Four posts hang a drone's battery floor, with packs and camera gimbal, under the airframe. Soft bushes on each post keep the rotors' vibration out.

Heights are measured down from the underside of the airframe plate:
- The plate is 1.5 mm thick; an M3 × 8 screw comes down through it.
- The floor lies from 57.0 to 59.5, with a 9.5 mm hole round the post.
- A gel bush with a 6 mm bore sits above the floor and another below it. Each is 10 mm long when free, must be held at 8 mm, and has 6 N/mm.
- A washer of 6.4 mm bore and 1.6 mm thickness lies on the upper bush. A 12 mm washer under the lower one is held by an M3 × 8 screw from below.
- Load: 11 N per post at rest, up to 400 N in a hard landing on one foot.

The lower screws are undone whenever the gimbal is serviced. 120 posts a year, used outdoors.

The post's own length should set the squeeze on the bushes, so that nobody has to judge it with a screwdriver. Washer, bush, floor and bush add up to 1.6 + 8 + 2.5 + 8 = 20.1 mm. I turn a neck of exactly that length and 6 mm diameter. When the lower washer is drawn tight against the post's end, each bush is pressed by 2 mm, or 12 N. The pair then stays in contact under the 11 N at rest.

Above the neck the post is 8 mm, the size of bright bar, so only the neck needs turning. The shoulder overlaps the washer's 6.4 mm bore by 0.8 mm all round. Total length is 67.5 mm.

Both ends have an M3 thread 8 mm deep, which leaves 1.5 mm of wall in the neck. In 6061 the neck's 21 mm² carries 400 N at 19 MPa.

If the post were round all over, nothing would hold it while a lower screw is undone. Both screws are set in thread lock, and the upper one may give first, with its head out of reach under an arm. So I mill two flats for a spanner on the 8 mm part, 7 mm across and 8 mm long, starting 10 mm above the shoulder.

The model, in CadQuery:

```python
"""Cage post. z = 0 is its lower end, 67.5 mm below the underside of the airframe plate, and z points up.

ARM_Z, LOWER_Z (that underside) and FLOOR_Z (the underside of the floor) are heights above the ground.
"""

import cadquery as cq

CLAMP_H = 15
THIN = 1.5
STOUT = 2.5
TAP_DRILL = 2.5
TAP_DEPTH = 8
DRILL_DEPTH = 10
ARM_Z = 382
LOWER_Z = ARM_Z - CLAMP_H - THIN
CAGE_POST_D = 8
FLOOR_Z = 306
NECK_D = 6
GEL_FITTED = 8
M6_WASHER = 1.6
CAGE_NECK = STOUT + 2 * GEL_FITTED + M6_WASHER
CAGE_POST = LOWER_Z - FLOOR_Z + GEL_FITTED
FLATS_ACROSS = 7  # for a spanner that holds the post while a lower screw is turned
FLATS_L = 8
FLATS_UP = 10  # from the shoulder


def tapped(body, end):
    """A blind M3 hole into the end face that the selector picks."""
    return body.faces(end).workplane().cboreHole(TAP_DRILL, 3, TAP_DEPTH, depth=DRILL_DEPTH)


post = (
    cq.Workplane("XY")
    .circle(NECK_D / 2)
    .extrude(CAGE_NECK)
    .faces("<Z")
    .edges()
    .chamfer(0.3)
    .faces(">Z")
    .workplane()
    .circle(CAGE_POST_D / 2)
    .extrude(CAGE_POST - CAGE_NECK)
    .faces(">Z")
    .edges()
    .chamfer(0.3)
)
post = tapped(post, "<Z")
post = tapped(post, ">Z")

flats = (
    cq.Workplane("XY", origin=(0, 0, CAGE_NECK + FLATS_UP))
    .pushPoints([(side * (FLATS_ACROSS + CAGE_POST_D) / 2, 0) for side in (-1, 1)])
    .box(CAGE_POST_D, 2 * CAGE_POST_D, FLATS_L, centered=(True, True, False))
)

result = post.cut(flats)
```
